One key works both cylinders of a rim lock and has to carry 1.5 N·m from the fingers. The keyway is 2.7 mm wide in a plug turning in a 12 mm bore; seen from the front, with heights from the plug's axis, 90° ridges enter from the right at 0.3 and -5.4 mm, stopping 0.1 and 0.2 mm short of the middle, and from the left at -2.4 mm, passing it by 0.05 mm. From the plug's face, five pins with 0.8 mm tips and 90° points stand at 4.8 mm and every 3.6 mm after it, to be held at heights -0.2, 0.8, -0.2, -1.2 and -0.2 mm; with no key in, their tips lie at -1.95 mm. The tip must reach 27 mm to push a coupling, passing a ring of 11.5 mm inside diameter at 22 to 23 mm. Pockets and damp are normal; 50,000 a year, spares apart.

The keyway fixes most of the blade. It is 2.5 mm thick, and its back lies 5.85 mm below the axis, just inside the 12 mm bore. Nickel silver resists wear and damp.

The blank is stamped, then grooves and cuts are milled. The grooves are plain 90° vees with 0.1 mm of play, so one cutter form makes all three. Behind the middle one only 1.1 mm of web is left, which limits the torque; I estimate yield at about 2.3 N·m, to be tested.

A shoulder stops on the plug's face and sets all five cuts at once. Each cut has a 1.4 mm flat for the 0.8 mm pin tip and flanks at 100°, wider than the pin's point, so the pins ride out as the key is drawn. From 20 mm on, the back rises toward the tip and clears the ring by 0.3 mm. The bow is 18 x 20 mm with a 5 mm hole.

The part in CadQuery (millimetres):

```python
"""Key."""

import math
import cadquery as cq

WARD_TOP = (0.1, 0.3)
WARD_MID = (0.05, -2.4)
WARD_LOW = (0.2, -5.4)
FIRST_PIN = 4.8
PIN_PITCH = 3.6
CODE = (3, 1, 3, 5, 3)
CHAMBERS = [FIRST_PIN + i * PIN_PITCH for i in range(len(CODE))]
FIRST_ROOT, CUT_STEP, CUT_DEPTHS = 0.8, 0.5, 5  # 2,300 codes, with neighbours three steps apart at most
CUT_ROOT = {n + 1: FIRST_ROOT - n * CUT_STEP for n in range(CUT_DEPTHS)}
KEY_T, KEY_BACK, KEY_CREST, KEY_L, KEY_PLAY, CUT_FLAT, CUT_ANGLE = 2.5, -5.85, 1, 27, 0.1, 1.4, 100
BOW_L, BOW_EDGES, KEY_NECK, GROOVE_END = 18, (-8.8, 11.2), 3, 1
KEY_TAPER = 20  # from here the key's back rises, to pass through the ring at 22 to 23


def key_blank():
    """The shoulder at x = 0 stops on the plug's face."""
    bow, (low, high) = -KEY_NECK - BOW_L, BOW_EDGES
    # corners (x, y) or (x, y, radius)
    corners = [(bow, low, 7), (-KEY_NECK, low, 1.7), (-KEY_NECK, KEY_BACK, 1.2), (KEY_TAPER, KEY_BACK, 2), (KEY_L, -3.9, 0.5), (KEY_L, -2.1, 0.5),
               (KEY_L - 3.7, KEY_CREST, 1), (0, KEY_CREST), (0, 4.5, 1), (-KEY_NECK, 4.5, 1), (-KEY_NECK, high, 3), (bow, high, 7)]
    blank = cq.Workplane("XY").polyline([c[:2] for c in corners]).close().extrude(KEY_T / 2, both=True)
    for x, y, radius in [c for c in corners if len(c) == 3]:
        blank = blank.edges("|Z").edges(cq.selectors.NearestToPointSelector((x, y, 0))).fillet(radius)
    hole = cq.Workplane("XY").center(bow + 6.5, (low + high) / 2).circle(2.5).extrude(KEY_T, both=True)
    return blank.cut(hole)


def bitting():
    """The cut edge of the key, from shoulder to tip."""
    run = math.tan(math.radians(CUT_ANGLE / 2))
    return [(x + side * (CUT_FLAT / 2 + (y - CUT_ROOT[n]) * run), y) for x, n in zip(CHAMBERS, CODE)
            for side, y in ((-1, KEY_CREST), (-1, CUT_ROOT[n]), (1, CUT_ROOT[n]), (1, KEY_CREST))]


key = key_blank()
for i in range(len(CODE)):
    key = key.cut(cq.Workplane("XY").polyline(bitting()[4 * i:4 * i + 4]).close().extrude(KEY_T, both=True))

for (z, y), side in ((WARD_TOP, 1), (WARD_LOW, 1), (WARD_MID, -1)):
    root = z - side * KEY_PLAY
    groove = (
        cq.Workplane("YZ", origin=(-GROOVE_END, 0, 0))
        .polyline([(y, root), (y - 2, root + 2 * side), (y + 2, root + 2 * side)])
        .close()
        .extrude(KEY_L + GROOVE_END)
    )
    key = key.cut(groove)
    run_out = cq.Solid.makeCone(0, 2, 2, cq.Vector(-GROOVE_END, y, root), cq.Vector(0, 0, side))
    key = key.cut(cq.Workplane(obj=run_out))  # the cutter's run-out

result = key
```
